The rotor of a hand-held homogenizer runs inside its own steel tube, well away from any greased bearing. This part guides the top of the rotor shaft and carries the rotor's weight. The datum is the tube's upper end.

- The tube has a 9.8 mm seat, 6.5 mm deep, with a 10.2 mm mouth. Below the seat it narrows to 9 mm.
- Above the datum a 12 mm bore continues the tube. The part goes in through it.
- The shaft is 5.98 mm and is put in from above.
- A steel collar on the shaft has a flat lower face, 8.4 mm across, which turns 1.5 mm above the datum. The rotor hangs by it and weighs about 40 g.
- Speed is up to 35,000 rpm, in runs of two minutes at most.
- The place is above the liquid, and no lubricant is allowed.
- The probe is steamed whole at 121 °C and meets water and ethanol.
- It wears, and is renewed with hand tools.
- 5,000 a year are needed.

With no liquid and no grease up here, the bush has to run dry. PTFE does that, and it bears steam and ethanol. The price is wear, since the shaft rubs at π × 0.00598 × 35,000/60 = 11 m/s; bush life is to be tested. It is turned from rod.

The body is 9.86 mm across, 0.06 mm over its seat, so it is pressed in and needs no other fixing. A chamfer on the lower end starts it. Pressing also closes the bore by about as much as the outside. The bore is therefore turned to 6.1 mm, to leave roughly 0.05 mm of play on the shaft. That is the play when cold. Heated by 100 K to 121 °C, free PTFE would grow about 0.12 mm across the outside and 0.07 mm across the bore. The steel seat grows only 0.02 mm, so the other 0.10 mm goes into the bore. That ends about 0.03 mm tighter, on a shaft 0.01 mm thicker, which leaves only about 0.01 mm of play. If the PTFE creeps in that state, it can shrink on to the shaft as it cools. How well the grip lasts through repeated steaming is to be tested, and so is whether the shaft still turns freely afterwards. If it drags, the bore must be turned wider.

A flange 1.5 mm thick takes the rotor's weight and stops the bush at the right depth. At 11.6 mm it passes the 12 mm bore and overlaps the tube's mouth by 0.7 mm all round. A short cone at the top leads the shaft in.

CAD program (CadQuery, mm):

```python
"""Upper bush. z = 0 is its lower end and z points up; the tube's upper end is at z = 6.5."""

import math
import cadquery as cq

TAN30 = math.tan(math.radians(30))
BUSH_D = 9.86
BUSH_BORE = 6.1
TOP_BUSH_L = 6.5
THRUST_D = 11.6
THRUST_T = 1.5
TOP_BUSH = [
    (BUSH_D - 0.4, 0),
    (BUSH_D, 0.5),
    (BUSH_D, TOP_BUSH_L),
    (THRUST_D, TOP_BUSH_L),
    (THRUST_D, TOP_BUSH_L + THRUST_T),
]
TOP_BUSH_MOUTH = 6.6


def led_in(d, mouth, z):
    """The end of a bore that opens at z in a 60 degree cone."""
    return [(d, z - (mouth - d) / 2 / TAN30), (mouth, z)]


outside = TOP_BUSH
inside = [(BUSH_BORE, 0), *led_in(BUSH_BORE, TOP_BUSH_MOUTH, TOP_BUSH_L + THRUST_T)]

result = (
    cq.Workplane("XZ")
    .polyline([(d / 2, z) for d, z in outside + inside[::-1]])
    .close()
    .revolve(360, (0, 0, 0), (0, 1, 0))
)
```
